- Brings heat from the underside of a drive board to an aluminium table below it, and keeps the two apart electrically.
- The gap is 0.4, fixed by four bosses Ø7 on a 93.5 circle at 0°, 90°, 180° and 270°. The board must not be bent by what lies between.
- Table: Ø102. It is cut away 26 wide from radius 36 outward at 45°, 135°, 225° and 315°, where leads pass.
- Sensors hang from the board at radius 20 (45°) and 26 (225°), in 10 mm windows.
- Two dowels of 2.5 stand on the 93.5 circle at 18° and 198°.
- A tube turns in the middle, in a 20 x 27 bearing that lies flush in the table; the board's own hole is 25.
- It must come off cleanly when a board is changed. 300 a year.

Paste would have to be spread evenly and makes a mess at every board change, so I use a cut sheet of ceramic-filled silicone, which insulates as well. At 3 W/mK, 0.4 mm over roughly 5700 mm² comes to about 0.02 K/W.

It is 0.5 mm thick in a gap of 0.4, a squeeze of up to one fifth: enough to touch both faces. It does bow the board a little. A full fifth would take some 0.05 N/mm², near 300 N in all, and a 1.6 mm board held only near its rim gives way long before that. The bow ends at 0.1 mm in the middle, where the sheet is back at its full thickness. So the board is bent, which it must not be. The bosses clamp it flat, and it rises the 0.1 mm within some 30 mm of them: 6 x 0.1 x 0.8 / 30² is a strain of about 0.05%, as much as solder joints and ceramic capacitors are commonly allowed. The sensors rise with it and must still read with their gap up to 0.1 mm wider, and the pad comes to 0.03 K/W at most. To leave the board flat, the sheet must be no thicker than the gap: 0.36 ± 0.04 mm instead of 0.5. Up to 0.08 mm of air then adds up to 0.5 K/W, or 5 K for every 10 W, and a warm run must show that the board bears it.

The outline follows the table, 102 mm outside, with the same cut-outs and sensor windows. Inside it follows the board's hole, 25, so its last 1 mm lies on the bearing's outer ring, which stands still. Round bosses and dowels I leave 0.5 mm on each side, so that no rubber gets under a boss and lifts the board. These openings are slots that run out to the rim rather than closed holes, which would leave thin bridges to tear. A laser cuts it from sheet, and no die is needed.

The part in FreeCAD (millimetres):

```python
"""Medium thermal pad."""

import math
import FreeCAD as App
import Part
from FreeCAD import Vector

BOARD_SCREW_ANGLES = (0, 90, 180, 270)
NOTCH_ANGLES = (45, 135, 225, 315)
HEAD_ANGLES = (45, 225)
PAD_T = 0.5
HEAD_WINDOW = 10
BOARD_PIN_ANGLES = (18, 198)
BOARD_PIN = (2.5, 6)
CAP_HEAD = {3: (5.5, 2.5), 4: (7, 3), 5: (8.5, 4), 6: (10, 5), 8: (13, 6), 10: (16, 8), 12: (18, 10)}

# J3: size 32 gear; the motor gives 2.7 N m at 3200 rpm
tube_bearing = (20, 27, 4)
motor = 102
stator = 85
small_m = 4
tracks = (20, 26)
notch = (26, 36, 5)

board_circle = (motor + stator) / 2
boss = CAP_HEAD[small_m][0]
board_bore = tube_bearing[0] + 5

Z = Vector(0, 0, 1)


def polar(r, angle, z=0):
    a = math.radians(angle)
    return Vector(r * math.cos(a), r * math.sin(a), z)


def carrier_notches():
    """Room for the leads, the pins of the plugs and the heads of the shield's screws."""
    width, floor, corner = notch
    block = Part.makeBox(40, width, PAD_T, Vector(floor, -width / 2, 0))
    upright = [e for e in block.Edges if e.BoundBox.ZLength > PAD_T / 2]
    block = block.makeFillet(corner, upright)
    return [block.rotated(Vector(), Z, a) for a in NOTCH_ANGLES]


def edge_slot(d):
    """Slot along x, with its round end on the board's screw circle and open at the rim."""
    r = board_circle / 2
    end = Part.Arc(Vector(r, d / 2, 0), Vector(r - d / 2, 0, 0), Vector(r, -d / 2, 0)).toShape()
    sides = Part.makePolygon([
        Vector(r, -d / 2, 0),
        Vector(r + 10, -d / 2, 0),
        Vector(r + 10, d / 2, 0),
        Vector(r, d / 2, 0),
    ])
    return Part.Face(Part.Wire([end] + sides.Edges)).extrude(Vector(0, 0, PAD_T))


def thermal_pad():
    cuts = [Part.makeCylinder(board_bore / 2, PAD_T)]
    cuts += carrier_notches()
    for r, a in zip(tracks, HEAD_ANGLES):
        cuts.append(Part.makeCylinder(HEAD_WINDOW / 2, PAD_T, polar(r, a)))
    for angles, d in ((BOARD_SCREW_ANGLES, boss + 1), (BOARD_PIN_ANGLES, BOARD_PIN[0] + 1)):
        slot = edge_slot(d)
        cuts += [slot.rotated(Vector(), Z, a) for a in angles]
    return Part.makeCylinder(motor / 2, PAD_T).cut(cuts)


result = thermal_pad()
Part.show(result)
```
